A wafer robot's hand needs a body that carries three sapphire pads and, on them, a 1.25 N wafer, in vacuum at up to 120 °C. Measured from the wafer's centre, the wrist's 6 mm f7 pin is 237 mm behind, ringed by three M4 screws on a 45 mm circle, one rearmost, in a recess for a half-round end 54 mm wide and up to 3 mm thick that begins 21.5 mm ahead of the pin; the rear pad (25 × 9 mm) is centred 150 mm behind, and two tip pads (16 × 8 mm) start 138.5 mm out at 37.5° either side of straight ahead, shifted 1.2 mm toward the middle, all with bases 2.1 mm above the underside. Station pins of 6 mm stand 100 mm ahead and 110 mm to each side; droop may reach 1 mm and mass 275 g, for 300 bodies a year.

The pin straight ahead rules out a paddle, so the body is a Y with a 37 mm crotch radius. Its tips span 192 mm and pass between the side pins.

Alumina gives stiffness without metal. At 2.5 mm thick the droop is estimated at 0.75 mm and the mass is about 245 g; 3 mm would weigh about 295 g. It is roughed with diamond from a plain fired plate, then ground, which avoids a shaped die for 300 a year.

The seats are 0.5 mm deep, with floors 0.1 mm below the pad bases to leave room for an epoxy film. The rear pocket has 0.1 mm of play all round and four corner reliefs that vent air and spare epoxy. The tip seats run right across the fingers, so they are open to the wheel, and each ends in a shoulder that locates its pad.

The pin hole is 6 mm H7, a slip fit, because a press fit could crack the ceramic. The screw holes are 4.5 mm. Outer edges are broken by 0.2 mm.

The part in CadQuery (millimetres):

```python
"""Blade."""

from math import cos, hypot, radians, sin
import cadquery as cq

THICK = 2.5
EDGE_BREAK = 0.2
SHANK_W = 56.5
NECK_X = 76  # where the shank widens into the fingers
FINGER_ANGLE = 37.5  # of a finger's inner edge, from the centre line
RIDGE_INSET = 1.2  # a tip pad's ridge runs so far inside the wafer's radius at that angle
CROTCH_R = 37
SEAT_DEPTH = 0.5  # of the pocket and the two rebates
SEAT_PLAY = 0.1  # round the rear pad in its ground pocket, filled by the epoxy
RELIEF_D = 2
WRIST_X = 237
MOUNT_W = 54
SHOULDER = 21.5  # ahead of the pin hole
PIN_D = 6  # H7, a slip fit on the wrist's f7 pin, as nothing may be pressed into ceramic
SCREW_D = 4.5  # M4 clearance, ISO 273
SCREW_CIRCLE = 45
SCREWS = 3
REAR_FROM, REAR_LENGTH, REAR_W = 137.5, 25, 9
TIP_FROM, TIP_LENGTH, TIP_W = 138.5, 16, 8
PAD_CORNER = 0.8
SEAT_Z = THICK - SEAT_DEPTH
TIP_TO = TIP_FROM + TIP_LENGTH
POCKET_X = REAR_FROM + REAR_LENGTH / 2
POCKET_LENGTH, POCKET_W = REAR_LENGTH + 2 * SEAT_PLAY, REAR_W + 2 * SEAT_PLAY


def on_finger(along, across):
    """A place on the far finger: along its pad's ridge from the wafer's centre, and across it."""
    a, out = radians(FINGER_ANGLE), across - RIDGE_INSET
    return -along * cos(a) + out * sin(a), along * sin(a) + out * cos(a)


def blank():
    crotch = (-(TIP_W / 2 + RIDGE_INSET) / sin(radians(FINGER_ANGLE)), 0)
    side = [(WRIST_X - SHOULDER, MOUNT_W / 2), (WRIST_X - SHOULDER, SHANK_W / 2),
            (NECK_X, SHANK_W / 2), on_finger(TIP_TO, TIP_W / 2), on_finger(TIP_TO, -TIP_W / 2)]
    return (
        cq.Workplane("XY")
        .moveTo(WRIST_X, -MOUNT_W / 2)
        .threePointArc((WRIST_X + MOUNT_W / 2, 0), (WRIST_X, MOUNT_W / 2))
        .polyline([*side, crotch, *[(x, -y) for x, y in reversed(side)]], includeCurrent=True)
        .close()
        .extrude(THICK)
        .edges("|Z").filter(lambda edge: edge.Center().x < -100).fillet(PAD_CORNER)
        .edges("|Z").edges(cq.selectors.NearestToPointSelector((*crotch, THICK / 2))).fillet(CROTCH_R)
    )


def rebate(side):
    """A tip pad's seat runs right across its finger. The pad butts on its ground shoulder."""
    return (
        cq.Workplane("XY")
        .box(2 * TIP_LENGTH, 3 * TIP_W, SEAT_DEPTH, centered=(False, True, False))
        .translate((TIP_FROM, -side * RIDGE_INSET, SEAT_Z))
        .rotate((0, 0, 0), (0, 0, 1), 180 + side * FINGER_ANGLE)
    )


def is_shoulder_foot(edge):
    """The inner corner between a rebate's floor and its shoulder."""
    center = edge.Center()
    return abs(center.z - SEAT_Z) < 0.01 and hypot(center.x, center.y) < TIP_FROM + 1


blade = (
    blank()
    .faces(">Z").workplane(origin=(WRIST_X, 0, THICK))
    .hole(PIN_D)
    .polarArray(SCREW_CIRCLE / 2, 0, 360, SCREWS)
    .hole(SCREW_D)
    .cut(rebate(-1))
    .cut(rebate(1))
)
blade = blade.edges("not |Z").filter(lambda edge: not is_shoulder_foot(edge)).chamfer(EDGE_BREAK)

# The rear pad's pocket; its four corner reliefs let air and spare epoxy out
pocket = (
    cq.Sketch()
    .rect(POCKET_LENGTH, POCKET_W)
    .vertices()
    .circle(RELIEF_D / 2)
    .reset()
    .clean()
)
blade = blade.cut(
    cq.Workplane("XY", origin=(POCKET_X, 0, SEAT_Z)).placeSketch(pocket).extrude(SEAT_DEPTH)
)

result = blade
```
